A tension spring helps to lift each leg of a drone's retracting gear. Its lower end needs a fixing on the leg, a carbon tube of 22 mm outside diameter. The tube must not be drilled there.

The spring hooks on a steel post with a 4 mm shank, 4 mm long below its shoulder. The post points square to the tube, and its shoulder must sit 18 mm from the tube's axis, so that the spring runs parallel to the gear's side plate. The spring's line is 3.5 mm beyond the shoulder. It pulls almost along the tube, with 17 N when the leg is down and 12 N when it is up.

The fixing's place along the tube is set at assembly. Ten a year.

Since the tube can't be drilled, the part clamps round it. It is a split ring printed in PA12, 27 mm outside and 10 mm high, with a bore 0.04 mm over the tube. One 2.9 mm thread-forming screw closes the 1.2 mm slit: it passes freely through one lip and cuts its thread in the other, so no nut is needed. Until it is tight, the ring slides to its place.

An 8 mm boss opposite the slit ends 18 mm from the axis and carries the post. Its 4.1 mm hole leaves a thin gap for glue round the shank.

The spring's 17 N acts 21.5 mm off the tube's axis, so it tries to tip the ring with 0.37 N m as well as slide it. The ring's height and the clamp's grip resist both.

CAD program (CadQuery, mm):

```python
"""Spring collar."""

import cadquery as cq

CLEAR = {2: 2.2, 2.5: 2.7, 3: 3.2}
PILOT = {2.9: 2.3, 3.5: 2.8}  # for thread-forming screws in nylon
BOSS_D = 8
LEG_D = 22
CHEEK_Y = 14
CHEEK_T = 4
COLLAR_D = 27
COLLAR_H = 10
SPRING_POST_D = 4
SLIT, CLAMP_PLAY, PINCH_W = 1.2, 0.04, 13


def rod(d, length, plane, center=(0, 0)):
    """A round boss or hole from one point to another."""
    return cq.Workplane(plane).center(*center).circle(d / 2).extrude(length)


def pinch_hole(y, z):
    """Along x across the slit: clearance on the head's side, a pilot beyond."""
    clearance = rod(CLEAR[3], BOSS_D, "YZ", (y, z))
    return clearance.union(rod(PILOT[2.9], -BOSS_D, "YZ", (y, z)))


COLLAR_SCREW_Y = -LEG_D / 2 - 4.5

face = CHEEK_Y + CHEEK_T
pinch_l = BOSS_D / 2 - COLLAR_SCREW_Y
pad = cq.Workplane("XY").center(0, -pinch_l / 2).box(PINCH_W, pinch_l, COLLAR_H)
bore = cq.Workplane("XY").circle((LEG_D + CLAMP_PLAY) / 2).extrude(COLLAR_H / 2, both=True)
slit = cq.Workplane("XY").center(0, -COLLAR_D / 2).box(SLIT, COLLAR_D, 2 * COLLAR_H)

result = (
    cq.Workplane("XY")
    .circle(COLLAR_D / 2)
    .extrude(COLLAR_H / 2, both=True)
    .union(pad)
    .union(rod(BOSS_D, -face, "XZ"))
    .cut(bore)
    .cut(slit)
    .cut(pinch_hole(COLLAR_SCREW_Y, 0))
    .cut(rod(SPRING_POST_D + 0.1, -face, "XZ"))
)
```
